Design the hub that joins a crawler's small middle wheel to its axle. All positions are from the axle's shoulder. Outboard is a 12 mm hexagon, 10 mm long, with an M8 thread in its end; the screw pulls with 12 kN through a 16 mm washer. A hardened washer, 23.8 mm across and 3 mm thick, sits on the hexagon against the shoulder. Inboard, the fixed bearing carrier is 30 mm across from 1 to 12 mm and 40 mm from there on; screw heads on its flange begin at 20.5 mm. Its shaft seals need shelter from grit. The wheel seats 1 mm outboard, on a 36 mm pilot 5 mm long, with three M4 screws on a 47 mm circle. It carries 740 N and 16 N m in sewage. The crawler has two, so 400 a year.

I turn this hub from 6061, broach its hexagon and hard anodise it. The screw's 12 kN would crush aluminium on the axle's narrow shoulder, so the hub has a 24 mm recess for the hardened washer, which spreads the force over about 290 mm², or 41 MPa. At the outer end the 16 mm washer has only 76 mm² outside the hexagon. That makes 157 MPa, the highest pressure on the part, and still below 6061-T6's yield.

The hub ends 10.5 mm from the shoulder, half a millimetre past the axle, so the screw always clamps the hub.

Inboard, a skirt reaches back 18 mm over the carrier. Its bore steps from 41 to 31 mm and follows the nose with 0.5 mm all round, so grit has to turn two corners to reach the seals. The skirt's 57 mm outside also gives the wheel its face and holds the blind M4 threads.

The part in OpenSCAD (millimetres):

```openscad
// Middle hub.

$fn = 180;
eps = 0.01;

PLAY = 0.04;
LEAD_IN = 0.4;

MIDDLE_HUB_Y = 91;
// the skirt steps round the carrier's nose and shields the seals from dirt
SKIRT_Y = 73;
SKIRT_BORE = 41;
NOSE_D = 30;
NOSE_L = 11;
AXLE_HEX = 12;
SHORT_HEX = 10;
// a hardened washer spreads the wheel screw's load from the axle's shoulder
HUB_SEAT_D = 24;
HUB_SEAT_T = 3;
MIDDLE_WEB = 5;
MIDDLE_FLANGE = 1;
MIDDLE_FLANGE_D = 57;
MIDDLE_PILOT_D = 36;
MIDDLE_BOLTS = circle_of(47, 3, 36);

skirt = SKIRT_Y - MIDDLE_HUB_Y;
top = SHORT_HEX + 0.5;

function circle_of(d, count, first = 0) =
    [for (k = [0 : count - 1]) let (a = first + 360 * k / count) d / 2 * [cos(a), sin(a)]];

// A half section of corners [radius, z], revolved.
module turned(profile) {
    rotate_extrude() polygon(profile);
}

// Blind threads, with the core hole two pitches deeper.
module tapped(spots, z, m, pitch, depth) {
    core = depth + 2 * pitch;
    for (spot = spots) translate([spot[0], spot[1], z]) {
        translate([0, 0, -depth]) cylinder(d = m, h = depth + eps);
        translate([0, 0, -core]) cylinder(d = m - pitch, h = core + eps);
    }
}

module hexagon(flats, z, h) {
    translate([0, 0, z]) cylinder(d = flats / cos(30), h = h, $fn = 6);
}

module shaft() {
    flange_r = MIDDLE_FLANGE_D / 2;
    pilot_r = (MIDDLE_PILOT_D - PLAY) / 2;
    seat_r = HUB_SEAT_D / 2;
    turned([
        [0, skirt],
        [flange_r - LEAD_IN, skirt],
        [flange_r, skirt + LEAD_IN],
        [flange_r, MIDDLE_FLANGE],
        [pilot_r, MIDDLE_FLANGE],
        [pilot_r, MIDDLE_FLANGE + MIDDLE_WEB],
        [seat_r, MIDDLE_FLANGE + MIDDLE_WEB],
        [seat_r, top - LEAD_IN],
        [seat_r - LEAD_IN, top],
        [0, top]
    ]);
}

module bore() {
    skirt_r = SKIRT_BORE / 2;
    nose_r = (NOSE_D + 1) / 2;
    seat_r = HUB_SEAT_D / 2;
    turned([
        [0, skirt - eps],
        [skirt_r + LEAD_IN + eps, skirt - eps],
        [skirt_r, skirt + LEAD_IN],
        [skirt_r, -NOSE_L],
        [nose_r, -NOSE_L],
        [nose_r, 0],
        [seat_r, 0],
        [seat_r, HUB_SEAT_T],
        [0, HUB_SEAT_T]
    ]);
}

difference() {
    shaft();
    bore();
    hexagon(AXLE_HEX, HUB_SEAT_T - 1, top - HUB_SEAT_T + 1 + eps);
    tapped(MIDDLE_BOLTS, MIDDLE_FLANGE, 4, 0.7, 8.2);
}
```
